One rib for the middle of a drone's rear wing, the same to port and starboard: 120 a year.

The section comes as a file: chord 223 mm, 31 mm thick. Measure y aft from the leading edge and z up from the chord line.

- Skins: 0.5 mm formed plastic, bonded on the rib above and below.
- Inside the leading edge a glass tape runs past, back to y 7.
- Spar: an 18 mm carbon tube at y 92, z 3. It must slide here, since the skins grow more than carbon does.
- Hinge web: a 1 mm sheet along the span at y 155, notched from its top edge down to z 3. It sets the rib's station.
- A 3 mm servo lead passes at y 132, z 3.
- Liquid foam, poured in later, must flow past the rib.

The rib passes the lift of a 200 mm bay to the spar, about 37 N at 3 g.

At 37 N the rib's strength hardly matters; it has to hold the section's shape and be light. I laser cut it from 3 mm birch plywood, which also gives the skins an edge wide enough to bond.

The outline lies 0.6 mm inside the section, for the skin and 0.1 mm of glue. The nose is cut off at y 7.5, so tape and foam run on in front of it.

The spar's hole is 18.2 mm and gets no glue. That alone doesn't let the tube slide, since the foam creeps into the gap and would stick it to the rib: the tube must be waxed here before it goes in. The wood under it is the thinnest place, about 3.6 mm. A slot 1.2 mm wide runs from the lower edge up to z 3 and half laps with the web, which sets the rib's station and keeps it upright.

Two windows, about 68 × 13 mm and 44 × 14 mm, lie ahead of and behind the spar. They save weight and let the foam and the lead through, and at least 3.5 mm of wood is left round them.

CAD program (OpenSCAD, mm):

```openscad
// Rear rib F.

$fn = 96;

SKIN = 0.5;  // wings, on a core of rigid foam
TAPE_REACH = 7;
PLY = 3;
BOND = 0.1;  // glue line on formed shells
PLAY = 0.2;  // tabs, tubes and units in their holes
CAMBER = 0.16;  // of the thickness
EDGE = 0.9;  // half the trailing edge
FOIL = [for (k = [0:96]) 1 - cos(90 * k / 96)];  // shares of the chord
SPAR_D = 18;
SPAR_Z = 3;
HINGE_Z = 3;
SPAR_AHEAD = 74;  // ahead of the hinge
WEB_AHEAD = 11.5;
WEB_T = 1;
RIB_RIM = 3.5;  // round the ribs' windows

// The rear wing: x along the span, y aft from the joiner, z up from the chord plane
root = [170, -105, 295, 40];  // x, leading edge, chord, thickness
tip = [1810, 23, 133, 19];
hinge_y = 118;
web_y = hinge_y - WEB_AHEAD;
spar_y = hinge_y - SPAR_AHEAD;

x = 896;  // the rib's station
spar_hole = SPAR_D + PLAY;

// Leading edge, chord and thickness at x.
function at(x) =
    let (t = (x - root[0]) / (tip[0] - root[0]))
    [for (i = [1:3]) root[i] + (tip[i] - root[i]) * t];

// Height of the upper (1) or lower (-1) surface, or of the camber line (0),
// at the share t of the chord: a NACA four-digit section.
function foil_z(t, thick, side) =
    let (half = 5 * thick * (0.2969 * sqrt(t) - 0.126 * t - 0.3516 * pow(t, 2)
                             + 0.2843 * pow(t, 3) - 0.1036 * pow(t, 4)))
    CAMBER * thick * 4 * t * (1 - t) + side * (half + EDGE * t);

// z of the upper (1) or lower (-1) surface at x and y.
function height(x, y, side) =
    let (s = at(x))
    foil_z((y - s[0]) / s[1], s[2], side);

// Points from the nose aft on a wall's inside.
function foil_side(lead, chord, thick, side, wall, last) = [
    [lead + wall, 0],
    for (i = [1:len(FOIL) - 1])
        let (
            t = FOIL[i] * last,
            slope = (foil_z(t + 1e-5, thick, side) - foil_z(t, thick, side)) / (1e-5 * chord),
            outward = side * [-slope, 1] / norm([-slope, 1])
        )
        [lead + t * chord, foil_z(t, thick, side)] - outward * wall
];

// The share of the chord, aft of the thickest place, at which half the section is that thin.
function thins_to(thick, half, k = 175) =
    k >= 500 ? 1
    : foil_z(k / 500, thick, 1) - foil_z(k / 500, thick, 0) < half ? k / 500
    : thins_to(thick, half, k + 1);

// Ribs are cut off here, so that the tape and the foam run on along the leading edge.
rib_nose = at(x)[0] + TAPE_REACH + 0.5;

// An aerofoil's outline inside a thin wall.
module foil(lead, chord, thick, wall) {
    last = thins_to(thick, wall + 1.5);
    upper = foil_side(lead, chord, thick, 1, wall, last);
    lower = foil_side(lead, chord, thick, -1, wall, last);
    polygon(concat(
        [for (i = [len(upper) - 1:-1:0]) upper[i]],
        [for (i = [1:len(lower) - 1]) lower[i]]
    ));
}

module slot(length, height) {
    hull()
        for (side = [-1, 1])
            translate([side * (length - height) / 2, 0])
                circle(d = height);
}

// A slot that lightens the rib between two holes, ahead of the web.
module rib_window(from, to) {
    y0 = from + RIB_RIM + 0.5;
    y1 = to - RIB_RIM - 0.5;
    top = min(height(x, y0 + 4, 1), height(x, y1 - 4, 1));
    bottom = max(height(x, y0 + 4, -1), height(x, y1 - 4, -1));
    translate([(y0 + y1) / 2, (top + bottom) / 2])
        slot(y1 - y0, min(round(top - bottom - 2 * (SKIN + RIB_RIM)), round(y1 - y0 - 2)));
}

// Drawn in the wing's y and z. A half lap with the web sets its station and clocks it.
module rib() {
    section = at(x + PLY / 2);
    linear_extrude(PLY, center = true)
        difference() {
            foil(section[0], section[1], section[2], SKIN + BOND);
            translate([spar_y, SPAR_Z])
                circle(d = spar_hole);
            translate([rib_nose - 50, -25])
                square(50);
            translate([web_y - (WEB_T + PLAY) / 2, HINGE_Z - 30])
                square([WEB_T + PLAY, 30]);
            rib_window(rib_nose, spar_y - spar_hole / 2);
            rib_window(spar_y + spar_hole / 2, web_y - 1);
        }
}

rib();
```
